A 2 kg outdoor power supply is carried by one gloved hand, and this piece is what the hand holds. It stands on the flat top of a plastic lid, 250 x 83 mm, where two M6 screws with 12 mm washers wait on the long centreline, 98 mm to each side of the middle; the locker leaves 60 mm above the lid. A snatch puts 100 N upward on it, gloved fingers need 35 mm of height and 110 mm of length, and 3,000 a year will live in rain and van lockers.

One strip of 3 mm aluminium 5052-H32, 25 mm wide, does the job without a mould. It is laser cut with round-ended feet and 6.6 mm holes, crowned slightly in the rolls, bent on the brake and powder coated black against weather.

The legs leave 160 mm between them. The grip's underside is 42 mm above the lid beside the corners and 45 mm at the middle, and the top reaches 48 mm, inside the 60 mm allowed.

For strength I treat the top as freely supported between its legs: 100 x 163/4 = 4,075 N mm, over 25 x 3²/6 = 37.5 mm³, gives 109 MPa. Yield is about 190 MPa. With 2 mm sheet the same sum gives 245 MPa.

The inside bend radius is 4 mm, because this strain-hardened sheet can crack in a tighter bend.

The model, in FreeCAD:

```python
"""Handle."""

import FreeCAD as App
import Part
from FreeCAD import Vector
from math import copysign, cos, radians, sin

HANDLE_L, HANDLE_SPAN, HANDLE_W, HANDLE_T = 216, 166, 25, 3
HANDLE_R = 4  # a tighter bend can crack the strain-hardened sheet
HANDLE_LEG, CROWN, CROWN_FLAT = 31.5, 3.5, 4
HANDLE_FOOT = (HANDLE_L - HANDLE_SPAN) / 2 - HANDLE_R
CROWN_R = (HANDLE_SPAN / 2 - HANDLE_T - HANDLE_R - CROWN_FLAT * cos(radians(CROWN))) / sin(radians(CROWN)) + HANDLE_R
HANDLE_SCREW_X = 98
M6_CLEAR = 6.6


def handle_bends():
    """From the left foot: inside radius, angle, and the straight that follows."""
    return [(HANDLE_R, 90, HANDLE_LEG), (HANDLE_R, CROWN - 90, CROWN_FLAT), (CROWN_R, -2 * CROWN, CROWN_FLAT),
            (HANDLE_R, CROWN - 90, HANDLE_LEG), (HANDLE_R, 90, HANDLE_FOOT)]


def bend_arcs(side):
    """Start, middle and end of each bend, at a distance above the sheet's centreline."""
    arcs = []
    x, z, heading = HANDLE_FOOT - HANDLE_L / 2, HANDLE_T / 2, 0
    for radius, angle, straight in handle_bends():
        r = copysign(radius + HANDLE_T / 2, angle)
        cx, cz = x - r * sin(radians(heading)), z + r * cos(radians(heading))
        turns = [radians(heading + angle * t) for t in (0, 0.5, 1)]
        arcs.append([Vector(cx + (r - side) * sin(a), 0, cz - (r - side) * cos(a)) for a in turns])
        heading += angle
        a = radians(heading)
        x, z = cx + r * sin(a) + straight * cos(a), cz - r * cos(a) + straight * sin(a)
    return arcs


# the feet run past the rounded ends, which the outline then trims
foot_end = HANDLE_L / 2 + HANDLE_T
first = Vector(-foot_end, 0, 0)
last = Vector(-foot_end, 0, HANDLE_T)
profile = [Part.LineSegment(first, last).toShape()]
for start, middle, end in bend_arcs(HANDLE_T / 2):
    profile += [Part.LineSegment(last, start).toShape(), Part.Arc(start, middle, end).toShape()]
    last = end
for corner in (Vector(foot_end, 0, HANDLE_T), Vector(foot_end, 0, 0)):
    profile.append(Part.LineSegment(last, corner).toShape())
    last = corner
for start, middle, end in reversed(bend_arcs(-HANDLE_T / 2)):
    profile += [Part.LineSegment(last, end).toShape(), Part.Arc(end, middle, start).toShape()]
    last = start
profile.append(Part.LineSegment(last, first).toShape())
face = Part.Face(Part.Wire(profile))
strip = face.translated(Vector(0, -HANDLE_W, 0)).extrude(Vector(0, 2 * HANDLE_W, 0))

x, y = (HANDLE_L - HANDLE_W) / 2, HANDLE_W / 2
slot = Part.Wire([
    Part.LineSegment(Vector(-x, -y, 0), Vector(x, -y, 0)).toShape(),
    Part.Arc(Vector(x, -y, 0), Vector(HANDLE_L / 2, 0, 0), Vector(x, y, 0)).toShape(),
    Part.LineSegment(Vector(x, y, 0), Vector(-x, y, 0)).toShape(),
    Part.Arc(Vector(-x, y, 0), Vector(-HANDLE_L / 2, 0, 0), Vector(-x, -y, 0)).toShape(),
])
outline = Part.Face(slot).extrude(Vector(0, 0, 2 * HANDLE_LEG))
for screw_x in (-HANDLE_SCREW_X, HANDLE_SCREW_X):
    outline = outline.cut(Part.makeCylinder(M6_CLEAR / 2, 2 * HANDLE_LEG, Vector(screw_x, 0, 0)))

result = strip.common(outline)
Part.show(result)
```
